Two joint drives stick out behind a walking robot's pelvis, and each needs a cap to guard its rear end and its plugs when the robot backs into something. Forty caps a year.

From the drive's axis and its rear rim, with z rearward, in mm:
- The case is 92 in diameter. A lid of 76 stands 1.5 proud of the rim.
- Three M4 screw positions are free, 120° apart on an 84 circle. Their threads begin 13 below the rim. Three other screws hold the case together.
- Two plugs leave sideways between z -8 and -2.5 and reach 56 from the axis. Their 5 mm cables bend away from there.
- The case gets hot and is cooled by still air, so it mustn't be sealed in.

To shield plugs that reach 56 mm from the axis, the cap is a dish of 64 mm radius. It overhangs them by 8 mm without touching the cables.

Air has to pass, so the dish has no skirt on the case. It stands on three 13 mm posts at the free screw positions, and its edge begins 3 mm behind the rim. That gap runs all the way round. The posts are cut back 2 mm deep inside a 77 mm circle, because the lid stands 1.5 mm proud there.

M4 × 25 screws go through the posts into the housing, with their heads on 4 mm floors inside 8.4 mm wells. The dish is 19 mm high overall, with a 2.5 mm wall and a rounded edge that slides off an obstacle. Sintered PA12 makes dish and posts in one piece without a tool, and is then painted.

CAD program (CadQuery, mm):

```python
"""Roll cap."""

import math
import cadquery as cq

CLEAR = {2.5: 2.9, 3: 3.4, 4: 4.5, 5: 5.5, 6: 6.6}
MEDIUM_CIRCLE, MEDIUM_CUP_BORE = 84, 76
LID = 1.5
ROLL_CAP_D, ROLL_CAP_POST = 128, 12
WALL = 2.5


def spun(corners):
    """A body of revolution about z, from corners (radius, z), or (radius, z, rounding)."""
    points = [cq.Vector(c[0], c[1]) for c in corners]
    profile = cq.Workplane("XZ").moveTo(points[0].x, points[0].y)
    for k in range(1, len(corners)):
        p = points[k]
        if len(corners[k]) == 2:
            profile = profile.lineTo(p.x, p.y)
            continue
        r = corners[k][2]
        a, b = (points[k - 1] - p).normalized(), (points[(k + 1) % len(points)] - p).normalized()
        half = a.getAngle(b) / 2
        start, end = p + a * (r / math.tan(half)), p + b * (r / math.tan(half))
        middle = p + (a + b).normalized() * (r / math.sin(half) - r)
        profile = profile.lineTo(start.x, start.y).threePointArc((middle.x, middle.y), (end.x, end.y))
    return profile.close().revolve(360, (0, 0, 0), (0, 1, 0))


def rods(start, end, d):
    """Three rods on the bolt circle of the drive."""
    return (
        cq.Workplane("XY", origin=(0, 0, start))
        .polarArray(MEDIUM_CIRCLE / 2, 30, 360, 3)
        .circle(d / 2)
        .extrude(end - start)
    )


def make_roll_cap():
    """A dish on three posts behind the hip roll drive."""
    r, top = ROLL_CAP_D / 2, ROLL_CAP_POST + 7
    rim = ROLL_CAP_POST - 9
    skin = spun([(0, rim), (r, rim), (r, top - 9, 8), (r - 18, top, 20), (0, top)])
    hollow = spun([(0, -1), (r - WALL, -1), (r - WALL, top - 10.5, 6), (r - 18.7, top - WALL, 18), (0, top - WALL)])
    cup = cq.Workplane("XY").circle((MEDIUM_CUP_BORE + 1) / 2).extrude(LID + 0.5)
    return (
        skin.cut(hollow)
        .union(rods(0, top - 1.5, 13))
        .cut(cup)
        .cut(rods(0, top, CLEAR[4]))
        .cut(rods(4, top + 1, 8.4))
    )


result = make_roll_cap()
```
